An air cylinder swings a roller frame through this lever, which sits on the end of the frame's cross shaft outside a machine's side plate.

Datum: the shaft's axis, at the lever's inner face.

- Shaft: 40 across, with a square-ended key 12 wide that stands 3 proud and runs from the datum to 20 outward. The key points at the cylinder's pin.
- Cylinder pin: a stud with a 20 mm seat, pressed in at 150 from the shaft's axis.
- The cylinder's eye begins 33 outward from the datum.
- A circlip on the shaft keeps the lever on. It begins 25.5 outward from the datum.
- Force: 63 bore at 6 bar, so 1870 N pushing and 1680 N pulling, square to the lever at worst.
- Swing: up to 37°, a few times an hour.
- Dry indoor air.
- 180 a year.

The key decides the material. The torque is 1870 × 0.15 = 281 N m, so the key pushes with 281 / 0.02 = 14 kN on a flank 3 high and 20 long. That is 234 N/mm². S235 this thick would be past its yield point of 225; S355 has room.

The plate is 25 thick, which covers the key's full 20, leaves 0.5 of play to the circlip and stays clear of the cylinder's eye at 33.

In outline it is two rounds joined by tangents: radius 36 round the shaft and 22 round the pin. This leaves 16 and 12 of metal round the bores.

The outline is laser cut. Both holes are then finished, 40 for the shaft and 20 for the pressed stud, and the keyway is broached on the line between them.

CAD program (build123d, mm):

```python
"""Crank."""

import math
from build123d import *

KEY = {24: (8, 7, 4), 32: (10, 8, 5), 35: (10, 8, 5), 38: (10, 8, 5), 40: (12, 8, 5), 45: (14, 9, 5.5), 50: (14, 9, 5.5)}  # DIN 6885: wide, high, deep in the shaft
KEY_ROOF = 0.3  # play over a key
AXLE_D = 40
CRANK_T = 25
CRANK_L = 150


def polar(r, angle, about=(0, 0)):
    return about[0] + r * math.cos(math.radians(angle)), about[1] + r * math.sin(math.radians(angle))


def heading(start, end):
    return math.degrees(math.atan2(end[1] - start[1], end[0] - start[0]))


def middle(span):
    return (span[0] + span[1]) / 2


def length(span):
    return span[1] - span[0]


def outline(points):
    """A closed sketch through (x, y) or (x, y, corner radius)."""
    marks = []
    for before, here, after in zip(points[-1:] + points[:-1], points, points[1:] + points[:1]):
        at = Vector(*here[:2])
        if len(here) == 2:
            marks.append([at])
            continue
        a, b = (Vector(*before[:2]) - at).normalized(), (Vector(*after[:2]) - at).normalized()
        half = math.acos(a.dot(b)) / 2
        leg = here[2] / math.tan(half)
        marks.append([at + a * leg, at + (a + b).normalized() * (here[2] / math.sin(half) - here[2]), at + b * leg])
    with BuildSketch() as sketch:
        with BuildLine():
            for mark, following in zip(marks, marks[1:] + marks[:1]):
                if len(mark) == 3:
                    ThreePointArc(*mark)
                if (mark[-1] - following[0]).length > 1e-6:
                    Line(mark[-1], following[0])
        make_face()
    return sketch.sketch


def lever_shape(*eyes):
    """Circles (x, y, r) joined in turn by their tangents."""
    with BuildSketch() as sketch:
        for a, b in zip(eyes, eyes[1:]):
            way, spread = heading(a, b), math.degrees(math.acos((a[2] - b[2]) / math.dist(a[:2], b[:2])))
            add(outline([polar(a[2], way - spread, a), polar(b[2], way - spread, b), polar(b[2], way + spread, b), polar(a[2], way + spread, a)]))
        for x, y, r in eyes:
            with Locations((x, y)):
                Circle(r)
    return sketch.sketch


def boss(d, z, points=((0, 0),), mode=Mode.ADD):
    with Locations(*[(x, y, middle(z)) for x, y in points]):
        Cylinder(d / 2, abs(length(z)), mode=mode)


def drill(d, z, points=((0, 0),)):
    boss(d, z, points, Mode.SUBTRACT)


def keyed_bore(d, z, turn=0):
    wide, high, deep = KEY[d]
    drill(d, z)
    with Locations(Pos(0, 0, middle(z)) * Rot(0, 0, turn)):
        Box(d / 2 + high - deep + KEY_ROOF, wide, length(z), align=(Align.MIN, Align.CENTER, Align.CENTER), mode=Mode.SUBTRACT)


def raised(sketch, z, mode=Mode.ADD):
    extrude(Plane.XY.offset(z[0]) * sketch, amount=length(z), dir=(0, 0, 1), mode=mode)


with BuildPart() as crank:
    raised(lever_shape((0, 0, 36), (CRANK_L, 0, 22)), (0, CRANK_T))
    keyed_bore(AXLE_D, (0, CRANK_T))
    drill(20, (0, CRANK_T), [(CRANK_L, 0)])

result = crank.part
```
